- Frames a wire-mesh panel that closes one long side of a tether winch's cage, to keep hands and ropes out.
- Datum: the centre of the opening. The cage's floor and lid are 1,870 mm apart. The opening is 1,141 mm wide.
- Mesh: a stainless panel, 1,834 x 1,109 mm over its 14 mm edging, about 3 mm thick, to be tacked on the outer face.
- Can be fixed to floor and lid only; the corners have nothing to screw to.
- Two people must be able to take it off at sea.
- Seawater, spray and knocks on deck.
- 20 a year.

The mesh does the guarding, so the frame only has to be stiff, light and easy to fix. I cut it from one 3 mm sheet of 316, the same family as the mesh, so the tack welds don't start rust. At 1,133 mm wide it has 4 mm free at each end.

Two windows, 893 x 1,081 mm, leave borders of 26 mm at the sides, 23 mm at the bottom and 19 mm at the top, where the sheet ends 9 mm short of the floor and 13 mm short of the lid except at the tabs. The mesh's 14 mm edging lies on those. A 20 mm bar across the middle steadies the wires.

A flat frame this long would flap. The two long edges are therefore folded outward into flanges 21 mm high. At top and bottom only three tabs, 40 mm wide, are folded out, each with a 9 mm hole for an M8 screw into the floor or lid. They point out of the cage, so the screws are reached from outside. The folds stop short of the corners, so flanges and tabs don't meet and no corner needs welding.

At 1,870 mm over the tabs, exactly the distance from floor to lid, the frame would jam on its way in or out. It is therefore 1,866 mm high and stands on the floor, with 4 mm free under the lid. Once it is in place, two wide M8 washers, each 2 mm thick, are pushed into that gap from outside at each upper screw. They come out again before the frame does.

CAD program (FreeCAD, mm):

```python
"""Wide guard. The origin is the centre of the opening, on the frame's inner face; x points up, y along the opening, z out of the cage."""

import math
import FreeCAD as App
import Part
from FreeCAD import Vector


def polar(radius, degrees):
    return radius * math.cos(math.radians(degrees)), radius * math.sin(math.radians(degrees))


def both(size):
    return -size, size


def spread(pitch, count, middle=0):
    return [middle + pitch * (k - (count - 1) / 2) for k in range(count)]


def inset(points, by, shut=True):
    """The line that runs so far to the left of these points."""
    spots, moved = [complex(*p[:2]) for p in points], []
    lefts = [1j * (b - a) / abs(b - a) for a, b in zip(spots, spots[1:] + spots[:1])]
    for k, spot in enumerate(spots):
        a, b = lefts[k - 1 if shut or k else 0], lefts[k if shut or k < len(spots) - 1 else k - 1]
        spot += by * (a + b) / (1 + (a * b.conjugate()).real)
        moved.append((spot.real, spot.imag))
    return moved


def rounded(points, radius):
    return [(*p[:2], radius) for p in points]


CLEAR = {3: 3.4, 4: 4.5, 5: 5.5, 6: 6.6, 8: 9, 10: 11, 12: 13.5, 16: 17.5, 20: 22, 24: 26, 30: 33}
CAGE_FLAT, CAGE_FACET, CAGE_TURNS = 1160, 626, (44, 75)  # the long side, the short sides, and their headings
FLOOR_Z = 2150
LID_Z = 4020
GUARD_INSET, GUARD_T, GUARD_FLANGE, GUARD_TAB, GUARD_GAP, GUARD_SCREW_INSET = 24, 3, 18, (40, 34), 4, 2
GUARD_STILE = 26
GUARD_SILL = 32
GUARD_BAR = 20


def closed(corners):
    """A face through corners, each a point or the start, middle and end of an arc."""
    edges = []
    for here, after in zip(corners, corners[1:] + corners[:1]):
        if len(here) == 3:
            edges.append(Part.Arc(*here).toShape())
        if (here[-1] - after[0]).Length > 1e-6:
            edges.append(Part.makeLine(here[-1], after[0]))
    return Part.Face(Part.Wire(edges))


def outline(spots, radii):
    """A polygon with a radius at each corner."""
    corners = []
    for k, (spot, radius) in enumerate(zip(spots, radii)):
        if radius:
            back = (spots[k - 1] - spot).normalize()
            on = (spots[(k + 1) % len(spots)] - spot).normalize()
            half = back.getAngle(on) / 2
            leg = radius / math.tan(half)
            middle = (back + on).normalize() * (radius / math.sin(half) - radius)
            corners.append((spot + back * leg, spot + middle, spot + on * leg))
        else:
            corners.append((spot,))
    return closed(corners)


def rect(u0, u1, v0, v1, radius=0):
    return [(u0, v0, radius), (u1, v0, radius), (u1, v1, radius), (u0, v1, radius)]


def folded(underside, thickness):
    """The section of a sheet that is bent to the left, with an inside radius of two thicknesses."""
    top = inset(underside, thickness, False)[::-1]
    return [underside[0], *rounded(underside[1:-1], 3 * thickness), underside[-1], top[0], *rounded(top[1:-1], 2 * thickness), top[-1]]


def prism(points, axis, start, end):
    """Extrudes a polygon of (u, v) or (u, v, corner radius) along x (drawn in y, z), y (drawn in x, z) or z (drawn in x, y)."""
    u_way, v_way, way = {
        "x": (Vector(0, 1, 0), Vector(0, 0, 1), Vector(1, 0, 0)),
        "y": (Vector(1, 0, 0), Vector(0, 0, 1), Vector(0, 1, 0)),
        "z": (Vector(1, 0, 0), Vector(0, 1, 0), Vector(0, 0, 1)),
    }[axis]
    spots = [u_way * p[0] + v_way * p[1] + way * start for p in points]
    radii = [p[2] if len(p) > 2 else 0 for p in points]
    return outline(spots, radii).extrude(way * (end - start))


def cage_corners(depth=0):
    """The ten corners, anticlockwise from the bow; depth moves each side inward."""
    (a, b), (c, d) = (polar(CAGE_FACET, heading) for heading in CAGE_TURNS)
    quarter = [(CAGE_FLAT / 2 + a + c, 0), (CAGE_FLAT / 2 + a, d), (CAGE_FLAT / 2, b + d)]
    half = quarter + [(-x, y) for x, y in quarter[:0:-1]]
    return inset(half + [(-x, -y) for x, y in half], depth)


CAGE_H = LID_Z - FLOOR_Z


def guard_width(side):
    corners = cage_corners(GUARD_INSET)
    return round(math.dist(corners[side], corners[side + 1]) - 2 * GUARD_GAP)


def guard_screws(side):
    return spread(guard_width(side) / 2 - 90, 3) if side == 2 else both(130)


def guard_tabs(side):
    return [(y - GUARD_TAB[0] / 2, y + GUARD_TAB[0] / 2) for y in guard_screws(side)]


GUARD_TOP = CAGE_H / 2 - GUARD_GAP  # it stands on the floor; washers at the upper screws fill the gap under the lid
GUARD_LINE = [(-CAGE_H / 2, GUARD_T + GUARD_TAB[1]), (-CAGE_H / 2, 0), (GUARD_TOP, 0), (GUARD_TOP, GUARD_T + GUARD_TAB[1])]
GUARD_SCREW_Z = GUARD_T + GUARD_INSET - GUARD_SCREW_INSET


def guard_frame(side):
    """Its section across: a flange down each edge."""
    half, top = guard_width(side) / 2, GUARD_T + GUARD_FLANGE
    return [(-half, top), (-half, 0), (half, 0), (half, top)]


side = 2

half = guard_width(side) / 2 - GUARD_STILE
panel = prism(folded(guard_frame(side), GUARD_T), "x", 3 * GUARD_T - CAGE_H / 2, GUARD_TOP - 3 * GUARD_T)
for tab in guard_tabs(side):
    panel = panel.fuse(prism(folded(GUARD_LINE, GUARD_T), "y", *tab)).removeSplitter()
for s in both(1):
    panel = panel.cut(prism(rect(s * GUARD_BAR / 2, s * (CAGE_H / 2 - GUARD_SILL), -half, half, 6), "z", 0, GUARD_T))
for y in guard_screws(side):
    panel = panel.cut(Part.makeCylinder(CLEAR[8] / 2, 2 * CAGE_H, Vector(-CAGE_H, y, GUARD_SCREW_Z), Vector(1, 0, 0)))

result = panel.removeSplitter()
Part.show(result)
```
